We need the sheet for a small servo motor's stator, which is built from twelve separate teeth of 30° each. Every tooth is wound alone, then the twelve close into a ring and are welded at the rim.

Radii count from the motor's axis. The rotor is 15.05 and wants a 0.45 gap. The ring goes into a shell bored 55.0 with 0.08 of shrink. One 2 mm pin, centred at radius 27.5 on a tooth's middle line, locks ring and shell. Moulded end pieces locate with a 1.4 mm peg at radius 24.55 and a small stud, 1.4 × 0.7, at 18.6.

The core is 48 long. Flux alternates at 200 Hz, up to 333 Hz at top speed; each tooth feels about 20 N sideways at peak torque. Stacks must hold together by themselves until varnished. At 50,000 motors a year, that makes 57 million sheets.

57 million sheets settle it: a progressive die, 0.5 mm M400-50A strip with insulated faces, and stacking inside the die. Three dimples, 2 × 0.8 and 0.3 deep, lock each sheet into the next. They lie along the flux, and the one at radius 18.6 also takes the end piece's stud. The last sheet of each stack is a second part, with its dimples punched through: that parts one stack from the next, and leaves nothing standing proud under the end piece there.

The tooth is 4.4 wide. The yoke is about 2 deep at the joints, inside the weld's notch, roughly half the tooth, because the flux splits both ways there. Tips spread to ±12.5°, which leaves a 1.35 mm slot mouth; that is narrow, but the tooth is wound before the ring closes.

At one end of the yoke a tongue 0.5 high fits a groove in the next tooth, so the ring closes true. Notches of 0.4 in the rim sink the weld below the shell's bore. Every sheet has the half-round groove in its back, since one die makes all twelve teeth; the winder grips each tooth there.

The model, in build123d:

```python
"""Stator lamination. Three dimples, cut along their flanks, lock it into the next sheet as the die stacks it."""

from math import cos, radians, sin, tan
from build123d import *

DRAFT = 1
CORE_D = 55
SHRINK_FIT = 0.08  # at least 0.06 in an H6 bore, so that the shell grips up to 115 C
CORE_PIN_D = 2
TEETH = 12
SHEET = 0.5
BORE_R, TOOTH_HALF, TOOTH_START, YOKE_X = 15.5, 2.2, 16.6, 24.3
TIP_ANGLE, TIP_R = 12.5, 16.3
TONGUE_R, TONGUE_W, TONGUE_H, WELD_GROOVE = 26, 1.2, 0.5, 0.4
DIMPLE_L, DIMPLE_W, DIMPLE_H = 2, 0.8, 0.3
DIMPLES = [((18.6, 0), 0), ((25.75, 3.2), 90), ((25.75, -3.2), 90)]  # place and angle: they lie along the flux
PEG_X = 24.55
PEG_D = 1.5
PITCH_ANGLE = 360 / TEETH


def polar(r, angle):
    return r * cos(radians(angle)), r * sin(radians(angle))


def lean(height, angle=DRAFT):
    """How far a line at that angle moves sideways over that height."""
    return height * tan(radians(angle))


def outline(points, plane=Plane.XY):
    """A polygon; a third number rounds that corner."""
    with BuildSketch(plane) as sketch:
        with BuildLine():
            Polyline(*[p[:2] for p in points], close=True)
        make_face()
        for u, v, radius in (p for p in points if len(p) == 3):
            fillet(sketch.vertices().sort_by_distance((u, v, 0))[0], radius)
    return sketch.sketch


def lamination_outline():
    """One tooth with its share of the yoke, along x; a tongue at one end of the yoke fits the groove of the next, and a notch in the rim sinks their weld.
    The groove in its back takes the winder's grip and, on one tooth, the core's pin."""
    half, rim = PITCH_ANGLE / 2, (CORE_D + SHRINK_FIT) / 2
    root = (YOKE_X, lean(YOKE_X, half))

    def joint(angle):
        side = polar(TONGUE_H, angle + 90)
        tip = polar(TONGUE_R, angle)
        return [polar(TONGUE_R - TONGUE_W / 2, angle), (tip[0] + side[0], tip[1] + side[1]), polar(TONGUE_R + TONGUE_W / 2, angle), polar(rim, angle)]

    slot = [polar(BORE_R, TIP_ANGLE), polar(TIP_R, TIP_ANGLE), (TOOTH_START, TOOTH_HALF), (YOKE_X, TOOTH_HALF), root]
    upper, lower = [*slot, *joint(half)], [*[(x, -y) for x, y in slot], *joint(-half)]
    with BuildSketch() as sketch:
        with BuildLine():
            Polyline(*upper)
            ThreePointArc(upper[-1], (rim, 0), lower[-1])
            Polyline(*lower[::-1])
            ThreePointArc(lower[0], (BORE_R, 0), upper[0])
        make_face()
        chamfer([sketch.vertices().sort_by_distance((*polar(rim, angle), 0))[0] for angle in (half, -half)], WELD_GROOVE)
        for corner in ((x, y) for x in (TOOTH_START, YOKE_X) for y in (TOOTH_HALF, -TOOTH_HALF)):
            fillet(sketch.vertices().sort_by_distance((*corner, 0))[0], 0.4)
        with Locations((CORE_D / 2, 0)):
            Circle(CORE_PIN_D / 2, mode=Mode.SUBTRACT)
    return sketch.sketch


end = DIMPLE_L / 2
with BuildPart() as ramp:
    extrude(outline([(-end, 0), (end, 0), (end - DIMPLE_H, DIMPLE_H), (DIMPLE_H - end, DIMPLE_H)], Plane.XZ), DIMPLE_W / 2, both=True)
with BuildPart() as part:
    extrude(lamination_outline(), SHEET, dir=(0, 0, 1))
    with Locations((PEG_X, 0)):
        Hole(PEG_D / 2)
    for place, angle in DIMPLES:
        add(Location(place, angle) * Pos(0, 0, SHEET) * ramp.part)
        add(Location(place, angle) * ramp.part, mode=Mode.SUBTRACT)

result = part.part
```
